We need the moving ram of a plasma torch lifter. Measure from the lower face of the slide that carries it, downward positive.

The slide has a 22 mm socket, 18 mm deep, with an M5 set screw at -8 mm. Through it comes a 12 mm lead screw, whose end reaches +98 mm at the upper stop. The drive nut's nose, 16.2 mm across, ends at -15 mm and can sink 7 mm. Below it sits a 16 mm float spring, which needs a seat at +2 mm. The body ends at +114 mm when retracted, and a plain acetal bush of about 25.1 mm bore lies there. Leave at least 35 mm outside, for a split clamp of 25 mm bore and 12 mm thickness.

It carries 3 kg and 3 N m. Dust from the torch end must not reach the screw. The kit is tight on weight. 1,000 a year.

Weight points to aluminium: this shape is about 0.15 kg in 6061-T6 and would be 0.45 kg in steel. It is turned, then hard anodised to run dry in the bush; the spigot is left bare.

The outside is 24.94 mm before its coat, and the ram ends at 157 mm, 43 mm outside the body. A 14 mm bore clears the screw by 1 mm all round and keeps its full width to 100 mm. A second bore, 45 mm deep, comes from the torch end. The web between them, about 7 mm at its thinnest, keeps the dust off the screw.

The spigot is 17 mm long, with a flat for the set screw. Its bore opens to 16.5 mm for nut and spring and ends at 2 mm as the spring's seat. Even there 3 N m gives only about 4 MPa.

The lower end has a 1 mm chamfer. A 5 mm hole goes through one wall, 13 mm from that end.

The part in CadQuery (millimetres):

```python
"""Ram."""

from math import radians, tan
import cadquery as cq

LEAD_IN = 0.5
SLIP = 0.03
RUN = 0.06
LENGTH = 190
PLATE = 8
STROKE = 100
UP_OVERRUN, DOWN_OVERRUN = 5, 6  # from limit switch to hard stop; the motor coasts about 4 going down and less going up
SHOULDER_X = 31
CAP_T = 2
RETAINER_T = 2
SLIDE_X = SHOULDER_X + CAP_T + 3 + UP_OVERRUN + RETAINER_T  # the heads of the housing's M3 screws are the upper stop
SLIDE_L = LENGTH - PLATE - STROKE - DOWN_OVERRUN - SLIDE_X
PASSAGE_D = 16.5
NUT_L = 18
FLOAT_SPRING = dict(wire=0.9, outer=16, active_coils=5, free_length=24, fitted_length=17)  # 3 N: it seats the slide on the bench, as its weight does in use
RAM_D, RAM_OUT, RAM_HOLE_D, RAM_HOLE_BACK = 25, 43, 5, 13
RAM_X = SLIDE_X + SLIDE_L
RAM_L = LENGTH + RAM_OUT - RAM_X
RAM_BORE, RAM_BORE_DEPTH, RAM_END_DEPTH = 14, 117, 45  # the web between the bores keeps dust off the screw
RAM_SPIGOT_D = 22
RAM_SPIGOT_L = 17
RAM_SCREW_BACK = 8
RAM_FLAT = 0.5
RAM_FLAT_W = 6
SPRING_SEAT = NUT_L + FLOAT_SPRING["fitted_length"] - SLIDE_L  # the nut's nose and the float spring lie in the spigot


def section(points):
    """Half section of a round piece, from (radius, z) corners."""
    return cq.Workplane("XZ").polyline(points).close()


def point_of(d):
    """Length of a 140 degree drill point."""
    return d / 2 * tan(radians(20))


def seat(d, depth, lead=LEAD_IN):
    """A flat-bottomed bore with a lead-in, down from z = 0."""
    return section(
        [(0, 0), (d / 2 + lead, 0), (d / 2, -lead), (d / 2, -depth), (0, -depth)]
    ).revolve(360, (0, 0, 0), (0, 1, 0))


r, spigot, bore = (RAM_D - RUN) / 2, (RAM_SPIGOT_D - SLIP) / 2, RAM_BORE / 2
inner, outer, point = RAM_BORE_DEPTH - RAM_SPIGOT_L, RAM_L - RAM_END_DEPTH, point_of(RAM_BORE)

passage = (
    seat(PASSAGE_D, RAM_SPIGOT_L + SPRING_SEAT)
    .rotate((0, 0, 0), (1, 0, 0), 180)
    .translate((0, 0, -RAM_SPIGOT_L))
)
flat = (
    cq.Workplane("XY")
    .box(RAM_SPIGOT_D, RAM_SPIGOT_D, RAM_FLAT_W, centered=(True, False, True))
    .translate((0, RAM_SPIGOT_D / 2 - RAM_FLAT, -RAM_SCREW_BACK))
)
cross_hole = (
    seat(RAM_HOLE_D, RAM_D / 2, 2 * LEAD_IN)
    .rotate((0, 0, 0), (1, 0, 0), -90)
    .translate((0, RAM_D / 2, RAM_L - RAM_HOLE_BACK))
)

ram = (
    section([(0, inner + point), (bore, inner), (bore, -RAM_SPIGOT_L), (spigot - LEAD_IN, -RAM_SPIGOT_L),
             (spigot, LEAD_IN - RAM_SPIGOT_L), (spigot, 0), (r, 0), (r, RAM_L - 2 * LEAD_IN), (r - 2 * LEAD_IN, RAM_L),
             (bore + LEAD_IN, RAM_L), (bore, RAM_L - LEAD_IN), (bore, outer), (0, outer - point)])
    .revolve(360, (0, 0, 0), (0, 1, 0))
    .cut(passage)
    .cut(flat)
    .cut(cross_hole)
)

result = ram
```
